A robot's drive motor has a small clutch on its shaft: a planet gear on a swinging carrier, which engages one of two outputs. This part drives the planet and is the carrier's pivot. Distances in mm outward from the planet's inner face.

- Motor shaft: diameter 4, with a flat 1.5 from its axis. The flat runs outward from 0, and the step at its start stops this part from sliding inward. The shaft must run right through, since it carries the load.
- Planet: 29 teeth, module 0.6, at 0 to 4, with its centre 14.1 from the shaft.
- Carrier: 4 thick, from 4.5, with a bronze bush of 6 bore.
- Outside it a wave washer, bore 6.4, must be held at a height of 0.8 for the right drag. A collar on the shaft closes the stack.
- Torque 0.34 N m, 0.5 peak, both ways.
- Removable with hand tools; 10 a year.

The centre distance asks for 18 teeth, 12 mm across the tips. With a 4 mm shaft through it there is room for a journal on the same piece, so gear and carrier pivot are one part and run true to each other.

Behind the 4 mm face comes a shoulder, 8 mm across and 0.5 thick, which keeps the carrier off the teeth. Then follows the journal, 5.95 in the 6 mm bush. Its length is 4 + 0.8 = 4.8: the collar butts on its end, and so sets the washer's height without any adjusting.

The bore is D-shaped, so the flat drives it and it slides off once the collar is loose. At the peak a tooth carries 0.5 / 0.0054 = 93 N, about 130 MPa in bending. Free-cutting 303 stainless bears that, needs no plating on the journal, and is easily turned and hobbed.

The part in CadQuery (millimetres):

```python
"""Sun gear. The motor's shaft runs right through it and carries the carrier's load."""

import math
import cadquery as cq

RUN = 0.05
EDGE = 0.3  # lead-in on turned edges and fitting holes
BACKLASH = 0.08  # in modules, off each tooth
SUN = (0.6, 18)


def tip_d(gear):
    return gear[0] * (gear[1] + 2)


def polar(r, angle):
    return r * math.cos(math.radians(angle)), r * math.sin(math.radians(angle))


OUTER_FACE = 4
SHAFT_D = 4
SHAFT_FLAT = 1.5
CARRIER_T = 4
SUN_JOURNAL_D = 6
WAVE_T = 0.8  # the wave washer is pressed to this from 1.4, with 10 N, and drags the carrier
SUN_SHOULDER = (8, 0.5)


def tooth_gaps(gear, depth):
    """The gaps of an involute gear that has a tooth on +X."""
    m, z = gear
    pitch, pressure = m * z / 2, math.radians(20)
    base, root, past = pitch * math.cos(pressure), pitch - 1.25 * m, pitch + 1.1 * m

    def involute(r):
        a = math.acos(min(base / r, 1))
        return math.tan(a) - a

    def flank(r, side):
        half = (math.pi / 2 + BACKLASH) / z - involute(pitch) + involute(r)
        return polar(r, 180 / z + side * math.degrees(half))

    gap = (
        cq.Workplane("XY")
        .moveTo(*flank(root, -1))
        .lineTo(*flank(root, 1))
        .lineTo(*flank(base, 1))
        .threePointArc(flank(pitch, 1), flank(past, 1))
        .threePointArc(polar(past, 180 / z), flank(past, -1))
        .threePointArc(flank(pitch, -1), flank(base, -1))
        .close()
        .extrude(depth)
        .val()
    )
    return cq.Workplane("XY").polarArray(0, 0, 360, z).eachpoint(lambda loc: gap.moved(loc))


def d_shape(d, flat):
    """A shaft or bore with a flat toward +X."""
    half = math.sqrt(d * d / 4 - flat * flat)
    return cq.Workplane("XY").moveTo(flat, half).threePointArc((-d / 2, 0), (flat, -half)).close()


tip_r = tip_d(SUN) / 2
shoulder_r, shoulder_t = SUN_SHOULDER[0] / 2, SUN_SHOULDER[1]
journal_r = (SUN_JOURNAL_D - RUN) / 2
shoulder_top = OUTER_FACE + shoulder_t
length = shoulder_top + CARRIER_T + WAVE_T

# Half section of the turned blank, from z = 0
blank = (
    cq.Workplane("XZ")
    .polyline(
        [
            (tip_r - EDGE, 0),
            (tip_r, EDGE),
            (tip_r, OUTER_FACE - EDGE),
            (tip_r - EDGE, OUTER_FACE),
            (shoulder_r, OUTER_FACE),
            (shoulder_r, shoulder_top - shoulder_t / 3),
            (shoulder_r - shoulder_t / 3, shoulder_top),
            (journal_r, shoulder_top),
            (journal_r, length - EDGE),
            (journal_r - EDGE, length),
            (SHAFT_FLAT + EDGE, length),
            (SHAFT_FLAT, length - EDGE),
            (SHAFT_FLAT, EDGE),
            (SHAFT_FLAT + EDGE, 0),
        ]
    )
    .close()
    .revolve(360, (0, 0), (0, 1))
)

result = blank.cut(tooth_gaps(SUN, OUTER_FACE)).cut(d_shape(SHAFT_D, SHAFT_FLAT).extrude(length))
```
